A guard rail on our carrier ends in mid-air, and a strut from below has to support that end. The strut's axis misses the rail, so a small piece must join the two. We need one a year.

The rail is 40 × 40 steel tube. Take its inner side face and its front end as datum planes, and its mid-height as zero. The strut is steel pipe, 26.9 across, cut off flush with the plane of the rail's front end. Its axis meets that plane 22 inward from the rail's side face, at mid-height. The cut is an oval that reaches 15 to either side and 16 up and down.

Reckon with 500 N along the strut when somebody leans on the rail. The strut stands 38° off the rail's direction.

The job is to offer the pipe's cut end a flat face beside the rail. A plain rectangle of S235 does that, and it welds to both tubes. It is laser-cut and tumbled, with no holes.

It is 46 long from the rail's side. The oval ends 37 out, so 9 remain beyond it and 7 between it and the rail, enough for a weld all round. The height of 40 matches the rail and leaves 4 above and below the oval.

Thickness follows from bending at the rail. The strut pushes square to the plate with 500 × cos 38° = 394 N at 22 mm, or 8.7 Nm. On 40 × 5² / 6 = 167 mm³ that is 52 MPa, so 5 mm is ample.

The model, in FreeCAD:

```python
"""Guard tab."""

import FreeCAD as App
import Part
from FreeCAD import Vector

t = 5

result = Part.makeBox(46, 40, t, Vector(0, -20, 0))
Part.show(result)
```
